We need the layer that carries heat from a processor's lid into an aluminium heat sink. The lid is flat, 24 x 24 mm with 1 mm corner radii. The sink's flat face overlaps it on all sides. Two springs press the sink down with 24 N in total, centred on the lid, and nothing else sets the gap.

The processor gives off 11 W. Please keep the drop across the layer itself below 5 K. Air around it reaches 60 °C. The sink must lift off for repair, and the layer should stay with the sink while it is lowered into place. Allow for 200,000 a year.

A drop of 5 K at 11 W allows 0.45 K/W over the lid's 575 mm². I use ceramic-filled silicone sheet, 3 W/m K and 0.5 mm thick: 0.0005 / (3 x 0.000575) = 0.29 K/W, or 3.2 K. The same sheet at 1 mm would drop 6.4 K and fail. Contact resistance at the two faces comes on top and must be measured.

The outline copies the lid, 24 x 24 with 1 mm corners, so the whole lid conducts and no soft edge hangs over. The 24 N gives 0.04 MPa, so the sheet has to be a soft grade. One tacky face keeps it on the sink during assembly, and it peels off for repair, which a cured adhesive would not. A plain outline in one thickness can be cut from strip with a steel-rule die.

The model, in OpenSCAD:

```openscad
// Thermal pad.

$fn = 96;

pad_w = 24;
pad_t = 0.5;
pad_r = 1;

linear_extrude(pad_t)
    offset(r = pad_r)
        square(pad_w - 2 * pad_r, center = true);
```
